When a centrifuge's latch lets go, this plunger lifts the lid, then plugs the latch's socket and holds the catch aside. Heights are from the socket's rim. The socket is a 12 mm bore down to -19.7 mm; the catch, a 2 mm plate with a window 12.6 mm wide, slides at -20 to -22 mm and presses sideways with some 10 N; below -22 mm is a 15.9 mm well with four ribs, 1.8 mm wide, whose inner edges lie on an 11.8 mm circle. A spring of 7.6 mm outside diameter pushes up from below. The lid's pin, with a blunt 6.4 mm tip and above it a cone that widens to 9.8 mm, presses the plunger's top down to -25.5 mm, where the spring's upper end must be at -29 mm, and the catch has to pass from plunger to pin without snagging. Spills reach it; 3,000 a year.

The plunger slides dry in plastic and against a steel edge, so it is moulded in acetal.

Its body widens from 11.2 mm under the cone to 11.5 mm at the foot, so it clears the socket by at least 0.25 mm all round. At the foot is a 15.5 mm flange, too wide for the catch's window. The flange's upper face lies 22 mm below the top, so it stops under the catch just as the top comes level with the rim. Four notches, 2.6 mm wide, let the flange run along the ribs, which hold the body upright against the catch's push.

The top narrows to 8 mm on a 20 degree cone. The catch slides in along it and is then 0.8 mm outside the edge of the pin's 6.4 mm tip, so it moves on to the pin freely. An 8.6 mm bore houses the spring and ends 3.5 mm below the top, which puts the spring's end at -29 mm.

CAD program (OpenSCAD, mm):

```openscad
// Ejector, the plunger that lifts the lid. Its top is at z = 0, level with the socket's rim when it is up.
// LINER_Z, LATCH_Z, CATCH_LOW and SOCKET_TOP are heights above the bench; the rim is at 190.

$fn = 96;

LINER_Z = 191;
LATCH_Z = 169;
CATCH_T = 2;
CATCH_LOW = LATCH_Z - CATCH_T / 2;
SOCKET_TOP = LINER_Z - 1;
EJECTOR_D = 11.6;
EJECTOR_BORE = 8.6;
EJECTOR_FLANGE = 15.5;
EJECTOR_CROWN = 3.5;
EJECTOR_L = SOCKET_TOP - CATCH_LOW + 2;
CROWN_D = 8;  // wider than the pin's tip, so that the catch passes from the ejector onto the pin's cone
CROWN_RAMP = tan(20);
CUP_RIB = 1.8;
eps = 0.01;

r = EJECTOR_D / 2;
bore = EJECTOR_BORE / 2;
flange = EJECTOR_FLANGE / 2;

module ejector() {
    difference() {
        rotate_extrude()
            polygon([
                [0, 0],
                [CROWN_D / 2, 0],
                [r - 0.2, (CROWN_D / 2 - r + 0.2) / CROWN_RAMP],
                [r - 0.05, 2 - EJECTOR_L],
                [flange - 0.05, 2 - EJECTOR_L],
                [flange, -EJECTOR_L],
                [bore, -EJECTOR_L],
                [bore - 0.2, -EJECTOR_CROWN],
                [bore - 1.4, -EJECTOR_CROWN],
                [bore - 1.7, -EJECTOR_CROWN / 2],
                [0, -EJECTOR_CROWN / 2]
            ]);

        // notches for the well's ribs
        for (a = [0 : 90 : 270])
            rotate([0, 0, a])
                translate([r, -(CUP_RIB + 0.8) / 2, -EJECTOR_L - eps])
                    cube([flange, CUP_RIB + 0.8, 2 + 2 * eps]);
    }
}

ejector();
```
